- Shelf in an exoskeleton's backpack that the battery stands on. It also ties the pack's side plates to its rear plate. Three a year.
- Battery: 5.4 kg, 299.6 mm wide and 84 deep. It lifts out upwards, and its own side screws hold it down.
- Datum: the battery's centre, y backwards.
- Side plates: inner faces at x ±150, with 4.5 mm holes at y −28 and +30.
- Rear plate: front face at y 46, with 4.5 mm holes at x 0 and ±100.
- All these holes lie on one level, 4 mm below the battery's underside.
- A valve coil's top is 7 mm below that level.
- Load: a stumble at three times gravity, about 160 N.
- Indoors, with some oil mist.

Between the battery's underside and the valve coil there are 11 mm. An 8 mm plate fills the upper part, leaves 3 mm over the coil, and puts the screw holes at mid-thickness. That thickness is also what lets M4 threads go straight into the edges: two in each side and three at the rear, 12 mm deep, with no brackets.

The load is small, so most of the plate can go. Two windows, 120 by 56 mm, leave a frame with a middle rib. The front rail is the weakest, 12 mm wide over a 300 mm span. Half the stumble load, spread along it, gives 80 × 300 / 8 = 3,000 N·mm on 128 mm³, or 23 MPa. The cheaper 6061 is ample.

The plate is 300 by 86 mm and ends 2 mm behind the battery's front. It is milled so that the edges which set the pack's width are square and true, then anodised and painted.

The model, in CadQuery:

```python
"""Battery deck. Here y is the pack's: the battery's centre, the brief's datum, lies at y 296. The deck's underside is z 0."""

import cadquery as cq

TAPPED = {3: 8, 4: 12, 5: 12, 6: 15, 8: 16}  # depth of blind holes
PACK_X = 150
PACK_REAR = 342
PACK_PLATE = 8
DECK_FRONT = 256
DECK_SCREWS = (268, 326)
FRONT_SCREWS = (-100, 0, 100)
BATTERY_Y = 296


deck = cq.Workplane("XY", origin=(0, DECK_FRONT, 0)).box(
    2 * PACK_X, PACK_REAR - DECK_FRONT, PACK_PLATE, centered=(True, False, False)
)

windows = (
    cq.Workplane("XY")
    .pushPoints([(-70, BATTERY_Y), (70, BATTERY_Y)])
    .rect(120, 56)
    .extrude(PACK_PLATE)
    .edges("|Z")
    .fillet(12)
)
deck = deck.cut(windows)

rear_holes = (
    cq.Workplane("XZ", origin=(0, PACK_REAR, 0))
    .pushPoints([(x, PACK_PLATE / 2) for x in FRONT_SCREWS])
    .circle(4 / 2)
    .extrude(TAPPED[4])
)
deck = deck.cut(rear_holes)

for side in (-1, 1):
    side_holes = (
        cq.Workplane("YZ", origin=(side * PACK_X, 0, 0))
        .pushPoints([(y, PACK_PLATE / 2) for y in DECK_SCREWS])
        .circle(4 / 2)
        .extrude(-side * TAPPED[4])
    )
    deck = deck.cut(side_holes)

result = deck
```
